Please design the outer ring of a brushless motor for a quadcopter: 2,000 a year. It carries the magnets round the winding, closes their magnetic circuit, and passes 1.5 N m to an aluminium cap above. Unloaded, on a full battery, it can reach 18,800 rpm.

Working up from the arm's top face at 0: the motor's leads pass under the ring and reach 4.3 mm. The stator is 43 mm across, from 11 to 31. Fourteen magnets, 1.2 mm thick and 20 high, are bonded inside the ring at that same height, with an air gap of 0.3 mm. They are slid in from below. The cap's spigot, 45.96 mm across, fills the ring's top from 31 to 34, and its fingers reach down between the magnets to 28; its rim, 50 mm across, lands on the ring's top edge at 34 and should finish flush.

The ring is exposed to dust and damp. It is also the heaviest metal on the rotor, so spend it with care.

The magnetic circuit demands iron, so this is mild steel S235, turned from tube and coated against rust.

The bore follows from the stack inside it: 43 + 2 x (0.3 + 1.2) = 46 mm, which also takes the cap's spigot with a little room for adhesive. The outside is 50 to match the cap's rim. That leaves a 2 mm wall for the flux. It will work near saturation, so the first motors should have their back-EMF measured; a thicker wall would add mass at the worst radius.

Strength isn't the limit. At 18,800 rpm the hoop stress from the ring's own mass is 7,850 x 47.2² = 17.5 MPa, and the magnets add less than half as much again.

The lower edge is at 5.5, which clears the leads by 1.2 mm. Below the magnets no flux needs the full wall, so the bore opens to 48.4 there. That saves about 7 g, and the taper between the two bores leads the magnets in.

The part in build123d (millimetres):

```python
"""Flux ring."""

from build123d import *

BELL_D = 50
BELL_Z = 5.5
STATOR_D = 43
STATOR_Z = 11
MAGNET_T = 1.2
AIR_GAP = 0.3
RING_ID = STATOR_D + 2 * (AIR_GAP + MAGNET_T)
RING_TOP = 34
SKIRT_ID = 48.4  # below the magnets the ring is bored out, and leads them in
SKIRT_TOP = STATOR_Z - (SKIRT_ID - RING_ID) / 2
EDGE_BREAK = 0.3


def rounded(corners):
    """A polygon of (x, y, radius) corners, as a sketch."""
    turn = sum(a[0] * b[1] - a[1] * b[0] for a, b in zip(corners, corners[1:] + corners[:1]))
    with BuildSketch() as shape:
        Polygon(*[corner[:2] for corner in corners[::1 if turn > 0 else -1]], align=None)
        for x, y, radius in corners:
            if radius:
                fillet(shape.vertices().sort_by_distance((x, y, 0))[0], radius)
    return shape.sketch


def turned(profile):
    """A solid of revolution about Z from (radius, z) points."""
    with BuildPart() as solid:
        with BuildSketch(Plane.XZ):
            add(rounded([(r, z, 0) for r, z in profile]))
        revolve(axis=Axis.Z)
    return solid.part


bore, rim, c = RING_ID / 2, BELL_D / 2, EDGE_BREAK
with BuildPart() as ring:
    add(turned([(SKIRT_ID / 2, BELL_Z), (rim - c, BELL_Z), (rim, BELL_Z + c), (rim, RING_TOP), (bore + c, RING_TOP), (bore, RING_TOP - c),
                (bore, STATOR_Z), (SKIRT_ID / 2, SKIRT_TOP)]))

result = ring.part
```
